An intermediate gear in a robot's wrist turns on a ball bearing. Design the fixed axle that holds this bearing to the aluminium housing.

Requirements, with heights from the housing's machined face:

- The housing offers a reamed 10 H7 hole, 3 mm deep, with an M6 thread below it.
- The bearing is 12 x 28 x 8 and must sit from 7 to 15 mm. Its inner ring ends at 17.1 mm diameter; its outer ring turns.
- An M6 washer, 18 x 1.6, lies on top of the bearing.
- The gear pulls sideways with up to 1.5 kN at the bearing's middle, and reverses at each change of direction.
- The axle's position sets the gear mesh, so it must not shift.
- Assembly is from outside only. The room is greased.
- 300 a year.

The side load acts 11 mm above the face, so the axle must resist 16.5 N m of tipping as well as 1.5 kN of shear. I make it a stepped sleeve with a 6.6 mm bore, and one M6 screw through washer, bearing and sleeve clamps everything from outside.

A 10 p6 spigot, 2.8 mm long, locates it in the reamed hole without reaching the bottom. Above it a 16 mm foot stands on the housing. With 10 kN from the screw, tipping would need 10 x 8 = 80 N m, and the foot presses on the aluminium with about 90 N/mm². The foot's upper end, at 7 mm, is the bearing's shoulder and touches only the inner ring.

Clamping alone doesn't keep the axle from shifting. On greased faces, with a friction of 0.1, the screw's 10 kN holds only 1.0 of the 1.5 kN, and a sliding spigot of 9.98 mm would have 0.020 to 0.035 mm of play in its hole, which the axle could cross at each reversal. At 10 p6 (10.015 to 10.024 mm) the spigot is 0 to 0.024 mm larger than its hole, which leaves no play, and it bears the other 0.5 kN with about 20 N/mm². The M6 screw draws it in from outside.

The journal is 11.99 mm and stops 0.3 mm below the top of the bearing, so the washer pinches the ring. At its root the pull bends it to about 40 N/mm². All of it is turned from both ends, in 42CrMo4; the spigot, with only 0.009 mm of tolerance, needs a fine finishing cut.

CAD program (build123d, mm):

```python
"""Idler stud. Its axis is z, and the housing's machined face lies at z = 72."""

import math
from dataclasses import dataclass
from build123d import *

X, Y, Z = Vector(1, 0, 0), Vector(0, 1, 0), Vector(0, 0, 1)
EDGE = 0.5  # chamfer on turned corners
BACKLASH = 0.02
CLEARANCE = {3: 3.4, 4: 4.5, 5: 5.5, 6: 6.6, 8: 9, 10: 11, 12: 13.5, 16: 17.5}


def spot(axis, level, u=0, v=0):
    """The point at a level on X, Y or Z; u and v are its other two coordinates, in the order x, y, z."""
    return Vector(level, u, v) if axis.X else Vector(u, level, v) if axis.Y else Vector(u, v, level)


def outline(points):
    """A face through corners (u, v), or (u, v, radius) where the corner is rounded."""
    if sum(a[0] * b[1] - b[0] * a[1] for a, b in zip(points, [*points[1:], points[0]])) < 0:
        points = points[::-1]
    with BuildSketch() as face:
        Polygon(*[p[:2] for p in points], align=None)
        for u, v, radius in (p for p in points if len(p) > 2 and p[2]):
            fillet(face.vertices().sort_by_distance((u, v, 0))[0], radius)
    return face.sketch


def spun(profile, axis=Z, centre=(0, 0), mode=Mode.ADD):
    """Revolves corners (radius, level) about an axis."""
    origin, radial = spot(axis, 0, *centre), Y if axis.X else X
    revolve(Plane(origin, x_dir=radial, z_dir=radial.cross(axis)) * outline(profile), Axis(origin, axis), mode=mode)


def steps(start, *lands):
    """Corners (radius, level) of a stepped round, from lands (diameter, level at which it ends)."""
    corners = []
    for d, end in lands:
        corners += [(d / 2, start), (d / 2, end)]
        start = end
    return corners


def solid(side):
    """Closes one side of a profile along the axis."""
    return [(0, side[0][1]), *side, (0, side[-1][1])]


@dataclass(frozen=True)
class Turned:
    """A round piece: its outside and its bore as corners (radius, level) from one end to the other."""
    outside: list
    bore: list = ()
    edge: float = EDGE

    @property
    def profile(self):
        """The closed profile, every square outer corner chamfered."""
        corners = [*self.outside, *self.bore[::-1]] if self.bore else solid(self.outside)
        turn = math.copysign(1, self.outside[-1][1] - self.outside[0][1])
        broken = []
        for a, b, c in zip([corners[-1], *corners], corners, [*corners[1:], corners[0]]):
            back, on = Vector(*a) - Vector(*b), Vector(*c) - Vector(*b)
            if self.edge and b[0] and abs(back.dot(on)) < 1e-6 and on.cross(back).Z * turn > 0 and min(back.length, on.length) > 2 * self.edge:
                broken += [(b[0] + v.X / v.length * self.edge, b[1] + v.Y / v.length * self.edge) for v in (back, on)]
            else:
                broken.append(b)
        return broken


def machine(cuts):
    """Takes faces, seats and holes out of the piece in hand."""
    if cuts:
        add([shape for cut in cuts for shape in cut.shapes()], mode=Mode.SUBTRACT)


@dataclass(frozen=True)
class Spur:
    """A spur gear: its teeth between two levels, on a turned blank."""
    module: float
    teeth: int
    start: float
    end: float

    @property
    def radius(self):
        return self.module * self.teeth / 2

    @property
    def tip(self):
        return self.module * (self.teeth + 2)

    @property
    def backlash(self):
        return BACKLASH * self.module


def turned_piece(shape, *cuts):
    with BuildPart() as piece:
        spun(shape.profile)
        machine(cuts)
    return piece.part


IDLER_BEARING = (12, 28, 8)
CHEEK_FACE = 72
FIRST_SPUR, IDLER, LAST_SPUR = (Spur(1.5, teeth, 75, 87) for teeth in (36, 33, 24))
IDLER_BEARING_AT = IDLER.end - IDLER_BEARING[2]
STUD_PILOT, STUD_TIGHT = 10, 0.02  # the spigot is p6, which leaves no play in an H7 hole
IDLER_STUD = Turned(steps(CHEEK_FACE - 2.8, (STUD_PILOT + STUD_TIGHT, CHEEK_FACE), (16, IDLER_BEARING_AT), (IDLER_BEARING[0] - 0.01, IDLER.end - 0.3)), steps(CHEEK_FACE - 2.8, (CLEARANCE[6], IDLER.end - 0.3)), 0.3)

result = turned_piece(IDLER_STUD)
```
